This is the pressure body of a thermostatic shower valve built into a wall; 3,000 a year. Measure from the mounting surface (z 0) and the thermostat's axis.
- Pipes: G3/4 female, axes z 21; hot face x −77, cold +77, outlets y ±109.
- Thermostat: O-rings seal in Ø27 up to z 34, Ø29 at z 42–47, Ø31 at z 55–64. Hot enters behind the Ø29, cold in front of it; blend leaves at z 26. Flange Ø34 on z 64; washer lug 4.6 wide, reaching y 21.1; nut M36 × 1.5.
- Flow cartridges, y ±67: G1/2, seat z 43, collar z 70, gland Ø23.2 × 4, outflow z 49–57.
- Non-return valves, x ±40: Ø20 × 18 from z 27; covers M22 × 1, flange Ø26 on z 64, same gland.
- Trim cover: bore Ø66.1, from z 70.
- Plate screws: M5, y ±95, tips z 42–65.
Water: 10 bar, 60 °C.

Winding waterways between three cartridges and four ports call for a casting. I choose brass CC754S, gravity die cast over a sand core and machined on six sides. The die parts at x = 0, through all three cartridge axes, with 2° of draft. Prints in the ports and bores hold the core.

Walls are mostly 4 mm. The widest floor, 36 mm across, sees about 1 × 36² / (2 × 4²) = 40 MPa at 10 bar, a third of yield. The blend runs in a gallery 24 × 18 mm to both flow seats. Between thermostat and flow cartridges the spine is pocketed to a 5 mm web, to save metal.

The boss for the trim cover is Ø66 but cut off at x ±22, because the recesses for the valve covers begin at 26.5. Each sealing bore opens with a 30° lead-in, so the O-rings aren't cut. Four feet with Ø5.5 holes take the mounting screws, and two tabs at the ends take the plate's.

CAD program (CadQuery, mm):

```python
"""Body."""

from math import radians, tan
import cadquery as cq

PLATE_W = 154
PLATE_H = 277.5
FLOW_Y, SCREW_Y = 67, 95
SCREW_D = 5
FACE_Z, BOSS_D, BOSS_Z, BOSS_FLAT = 70, 66, 78, 22
INLET_X, OUTLET_Y, PORT_Z, PORT_BOSS_D = 77, 109, 21, 34
PORT_D = 26.44
PORT_DRILL = 24.5
PORT_THREAD_L = 19
PORT_L = 22
WALL, WEB, DRAFT, STOCK, CORE_STOCK = 4, 5, 2, 3, 1.5
CAST_R, BLEND_R, LUG_R = 3, 2, 7
SPINE_W, END_Y, RING_D, WING_R, CHECK_X = 32, 91.5, 36, 17, 40
BOSS_CORNER, CHAMBER_R, INLET_H = 12, 11, 11
FOOT_X, FOOT_Y, FOOT_W, FOOT_T, FOOT_HOLE = 37, 80, 18, 7, 5.5
TAB_W, TAB_Y, TAB_Z = 22, 102, 62
GALLERY_Z, DUCT_Y, PASSAGE_W = 22, 78, 18
HOT_RING, COLD_RING = (34, 42), (47, 55)
MIXER_Z = GALLERY_Z + WALL
LANDS = ((27, MIXER_Z, HOT_RING[0]), (29, HOT_RING[1], COLD_RING[0]), (31, COLD_RING[1], 64))  # bore, from, to
SHOULDER_Z, LEAD_IN = LANDS[-1][2], 0.6
LEAD_IN_L = LEAD_IN / tan(radians(30))
NUT_THREAD, FINE_PITCH, NUT_THREAD_Z = 36, 1.5, 67  # M36 x 1.5
KEYWAY_W, KEYWAY_R = 5, 21.5
FLOW_THREAD, FLOW_DRILL, FLOW_THREAD_Z, SEAT_Z, SEAT_HOLE = 20.96, 19, 59, 43, 13  # G1/2 headwork
CHECK_D = 20
CHECK_Z = 27
LEDGE_HOLE = 16
LEDGE_T = 3
CAP_THREAD = 22
CAP_RECESS = 27
CAP_Z = 64
GLAND_D = 23.2
GLAND_L = 4
POCKET_MOUTH = 20.9
FLANGE_T = 4
WASHER_Z = SHOULDER_Z + FLANGE_T
CENTRE = [(0, 0)]
FLOWS = [(0, FLOW_Y), (0, -FLOW_Y)]
CHECKS = [(-CHECK_X, 0), (CHECK_X, 0)]
SCREWS = [(0, SCREW_Y), (0, -SCREW_Y)]
FEET = [(x, y) for x in (-FOOT_X, FOOT_X) for y in (-FOOT_Y, FOOT_Y)]
PORTS = {"+X": cq.Plane((INLET_X, 0, PORT_Z), (0, 0, 1), (1, 0, 0)),
         "-X": cq.Plane((-INLET_X, 0, PORT_Z), (0, 0, -1), (-1, 0, 0)),
         "+Y": cq.Plane((0, OUTLET_Y, PORT_Z), (0, 0, 1), (0, 1, 0)),
         "-Y": cq.Plane((0, -OUTLET_Y, PORT_Z), (0, 0, -1), (0, -1, 0))}


def disc(d, z0, z1, points=CENTRE, plane="XY"):
    """A cylinder between two levels, at each of the points."""
    return cq.Workplane(plane).workplane(offset=z0).pushPoints(points).circle(d / 2).extrude(z1 - z0)


def cone(d0, d1, z0, z1, points=CENTRE, plane="XY"):
    solid = cq.Solid.makeCone(d0 / 2, d1 / 2, z1 - z0)
    return cq.Workplane(plane).workplane(offset=z0).pushPoints(points).eachpoint(lambda loc: solid.moved(loc), True)


def panel(u0, u1, v0, v1):
    """A rectangle between limits, on the parting plane x = 0."""
    return cq.Workplane("YZ").moveTo((u0 + u1) / 2, (v0 + v1) / 2).rect(u1 - u0, v1 - v0)


def rounded(width, height, r):
    """A rectangle with rounded corners."""
    return cq.Sketch().rect(width, height).vertices().fillet(r)


def lug(y, width, z0, z1, reach, corner):
    """A block of the casting with rounded ends, drafted both ways from the parting plane x = 0."""
    height, narrowing = z1 - z0, 2 * reach * tan(radians(DRAFT))
    left, right = [
        cq.Workplane("YZ", origin=(0, y, (z0 + z1) / 2))
        .rect(width, height)
        .workplane(offset=x)
        .rect(width - narrowing, height - narrowing)
        .loft()
        for x in (-reach, reach)
    ]
    return (
        left.union(right)
        .edges()
        .filter(lambda e: abs(e.Center().x) > reach - 0.1 and abs(e.Center().y - y) > 1)
        .fillet(corner)
    )


def blend(body, tool, r, cut=False):
    """Add a tool to the body, or cut it away, and round the edges where they meet."""
    old = body.edges().vals() + tool.edges().vals()
    body = body.cut(tool) if cut else body.union(tool)
    new = cq.Compound.makeCompound(body.edges().vals()).cut(*old)
    return body.newObject(new.Edges()).fillet(r)


def make_casting():
    """The outside of the body as cast."""
    slope, low, high = tan(radians(DRAFT)), -3 * STOCK, BOSS_Z + STOCK
    # wings for the non-return valves, with the inlets
    casting = lug(0, 2 * (WING_R + CHECK_X * slope), low, high, CHECK_X + WING_R, WING_R - 1)
    inlet = (PORT_BOSS_D + 2 * INLET_X * slope, PORT_BOSS_D, -INLET_X, CORE_STOCK)
    inlets = cone(*inlet, plane=PORTS["+X"]).add(cone(*inlet, plane=PORTS["-X"]))
    casting = blend(casting, inlets, WALL)
    # spine, pocketed to a web between the mixer and the flow cartridges
    casting = blend(casting, lug(0, 2 * END_Y, low - STOCK, high + STOCK, SPINE_W / 2, CAST_R), CAST_R)
    y0, y1, z0, z1 = RING_D / 2 + WEB, FLOW_Y - SPINE_W / 2, MIXER_Z, FACE_Z - WEB
    pockets = (
        cq.Workplane("YZ", origin=(WEB / 2, (y0 + y1) / 2, (z0 + z1) / 2))
        .placeSketch(rounded(y1 - y0, z1 - z0, 2 * CAST_R))
        .extrude(SPINE_W, taper=-DRAFT)
        .faces("<X").edges().fillet(CAST_R)
        .mirror("XZ", union=True)
        .mirror("YZ", union=True)
    )
    casting = blend(casting, pockets, CAST_R / 2, cut=True)
    # outlets, feet and tabs
    outlet = (PORT_BOSS_D, -PORT_L - 2 * WALL, STOCK)
    outlets = (
        disc(*outlet, plane=PORTS["+Y"])
        .union(disc(*outlet, plane=PORTS["-Y"]))
        .edges("%CIRCLE").filter(lambda e: abs(e.Center().y) < END_Y)
        .fillet(WALL)
    )
    casting = blend(casting, outlets, BLEND_R)
    feet = [lug(y, FOOT_W, low, FOOT_T, FOOT_X + FOOT_W / 2, LUG_R) for y in (-FOOT_Y, FOOT_Y)]
    casting = blend(casting, feet[0].add(feet[1]), BLEND_R)
    tabs = [lug(y, 2 * (TAB_Y - END_Y), TAB_Z, high, TAB_W / 2, LUG_R) for y in (-END_Y, END_Y)]
    casting = blend(casting, tabs[0].add(tabs[1]), BLEND_R)
    # drafted stock on the back, the front and the outlet faces
    casting = casting.intersect(
        panel(-OUTLET_Y - 2, OUTLET_Y + 2, -STOCK, FACE_Z + STOCK).extrude(INLET_X + STOCK, both=True, taper=DRAFT)
    )
    # boss for the cover
    boss = lug(0, BOSS_D + 2 * CORE_STOCK, FACE_Z - 2, high, BOSS_FLAT + 1, BOSS_CORNER)
    return blend(casting, boss, CAST_R / 2)


def make_waterways(prints=STOCK + 1):
    """The sand core. Its prints stand out of the four ports and the bores for the three cartridges."""
    inner, near, far = SPINE_W / 2 - WALL, RING_D / 2 + WALL, CHECK_X + WING_R - WALL
    # gallery to the seats, and ducts from the flow cartridges to the outlets
    core = (
        panel(0, DUCT_Y - WALL, WALL, GALLERY_Z).extrude(inner, both=True)
        .union(panel(FLOW_Y - inner, DUCT_Y - WALL, WALL, SEAT_Z - WALL).extrude(inner, both=True))
        .union(panel(FLOW_Y - inner, END_Y - WALL, SEAT_Z + 2, FLOW_THREAD_Z).extrude(inner, both=True))
        .union(panel(DUCT_Y, END_Y - WALL, WALL, FLOW_THREAD_Z).extrude(inner, both=True))
        .mirror("XZ", union=True)
        .edges("|X").fillet(CAST_R + 1)
        .faces("<X or >X").edges().fillet(CAST_R)
        .union(disc(SEAT_HOLE - 2, GALLERY_Z, FLOW_THREAD_Z, FLOWS))
        .union(disc(FLOW_DRILL - 2 * CORE_STOCK, FLOW_THREAD_Z - WALL, FACE_Z + prints, FLOWS))
    )
    # mixing chamber and the two ring chambers
    for z0, z1 in ((WALL, MIXER_Z), HOT_RING, COLD_RING):
        core = core.union(disc(RING_D, z0, z1).edges("%CIRCLE").fillet(CAST_R - 1))
    for d, z0, z1 in LANDS:
        core = core.union(disc(d - 2 * CORE_STOCK, z0, z1))
    core = core.union(disc(LANDS[-1][0] - 2 * CORE_STOCK, SHOULDER_Z, BOSS_Z))
    mouth = disc(NUT_THREAD - WALL, SHOULDER_Z + CORE_STOCK, BOSS_Z + prints)
    core = core.union(mouth.edges("%CIRCLE").fillet(CORE_STOCK))
    # chambers below and above each non-return valve, and the passage on to its ring
    for side, ring_z in ((-1, HOT_RING), (1, COLD_RING)):
        for z0, z1 in ((WALL, CHECK_Z - LEDGE_T), (HOT_RING[0], COLD_RING[1])):
            chamber = (
                cq.Workplane("XY", origin=(side * (near + far) / 2, 0, z0))
                .placeSketch(rounded(far - near, 2 * (WING_R - WALL), CHAMBER_R))
                .extrude(z1 - z0)
                .faces("|Z").edges().fillet(CAST_R)
            )
            core = core.union(chamber)
        passage = (
            cq.Workplane("YZ", origin=(0, 0, sum(ring_z) / 2))
            .placeSketch(rounded(PASSAGE_W, ring_z[1] - ring_z[0] - 1, CAST_R))
            .extrude(side * CHECK_X)
        )
        inlet = (
            cq.Workplane("YZ", origin=(side * CHECK_X, 0, PORT_Z - CAST_R))
            .placeSketch(rounded(PASSAGE_W, INLET_H, WEB))
            .extrude(side * (INLET_X - CHECK_X - PORT_THREAD_L))
        )
        core = core.union(passage).union(inlet)
    # pockets for the non-return valves, and the four ports
    pockets = (
        disc(LEDGE_HOLE, PORT_Z, CAP_Z, CHECKS)
        .union(disc(CAP_THREAD - WALL, COLD_RING[0], CAP_Z + WALL, CHECKS))
        .edges(">Z").fillet(CAST_R)
    )
    core = core.union(pockets)
    for name, port in PORTS.items():
        depth = -PORT_L + (CORE_STOCK if "X" in name else -2 * WALL)
        bore = disc(PORT_DRILL - 2 * CORE_STOCK, depth, prints, plane=port)
        core = core.union(bore.edges("%CIRCLE").fillet(BLEND_R))
    return core


body = make_casting().cut(make_waterways())

# machined back, front, boss and ports
body = body.intersect(cq.Workplane("XY").rect(2 * PLATE_W, PLATE_H).extrude(BOSS_Z))
boss = disc(BOSS_D, FACE_Z, 2 * FACE_Z).intersect(
    cq.Workplane("XY").rect(2 * BOSS_FLAT, PLATE_H).extrude(2 * FACE_Z)
)
front = cq.Workplane("XY").workplane(offset=FACE_Z).rect(PLATE_W, PLATE_H).extrude(FACE_Z).cut(boss)
body = body.cut(front)
for port in PORTS.values():
    body = (
        body.cut(disc(2 * PORT_BOSS_D, 0, STOCK, plane=port))
        .cut(disc(PORT_DRILL, -PORT_L, 0, plane=port))
        .cut(disc(PORT_D, -PORT_THREAD_L, 0, plane=port))
    )

# bore for the thermostatic cartridge
for d, z0, z1 in LANDS:
    body = body.cut(disc(d, z0, z1)).cut(cone(d, d + 2 * LEAD_IN, z1 - LEAD_IN_L, z1))
keyway = (
    cq.Workplane("XY", origin=(0, KEYWAY_R / 2, WASHER_Z - 0.5))
    .slot2D(KEYWAY_R, KEYWAY_W, 90)
    .extrude(BOSS_Z - SHOULDER_Z)
)
body = (
    body.cut(disc(NUT_THREAD - FINE_PITCH, SHOULDER_Z, BOSS_Z))
    .cut(disc(NUT_THREAD, NUT_THREAD_Z, BOSS_Z))
    .cut(keyway)
)

# seats, threads and glands for the flow cartridges and the non-return valves
body = (
    body.cut(disc(SEAT_HOLE, SEAT_Z - 2 * WALL, FACE_Z, FLOWS))
    .cut(disc(FLOW_DRILL, SEAT_Z, FACE_Z, FLOWS))
    .cut(disc(FLOW_THREAD, FLOW_THREAD_Z - WALL, FACE_Z, FLOWS))
    .cut(disc(GLAND_D, FACE_Z - GLAND_L, FACE_Z, FLOWS))
    .cut(cone(GLAND_D, GLAND_D + 2 * LEAD_IN, FACE_Z - LEAD_IN_L, FACE_Z, FLOWS))
)
mouth_l = (POCKET_MOUTH - CHECK_D) / 2 / tan(radians(30))
body = (
    body.cut(disc(CHECK_D, CHECK_Z, CAP_Z, CHECKS))
    .cut(cone(CHECK_D, POCKET_MOUTH, HOT_RING[0] - mouth_l, HOT_RING[0], CHECKS))
    .cut(disc(CAP_THREAD, COLD_RING[1] - WALL, CAP_Z, CHECKS))
    .cut(disc(GLAND_D, CAP_Z - GLAND_L, CAP_Z, CHECKS))
    .cut(cone(GLAND_D, GLAND_D + 2 * LEAD_IN, CAP_Z - LEAD_IN_L, CAP_Z, CHECKS))
    .cut(disc(CAP_RECESS, CAP_Z, FACE_Z, CHECKS))
)
body = body.cut(disc(SCREW_D, TAB_Z - BLEND_R, FACE_Z, SCREWS)).cut(disc(FOOT_HOLE, 0, FOOT_T, FEET))

result = body
```
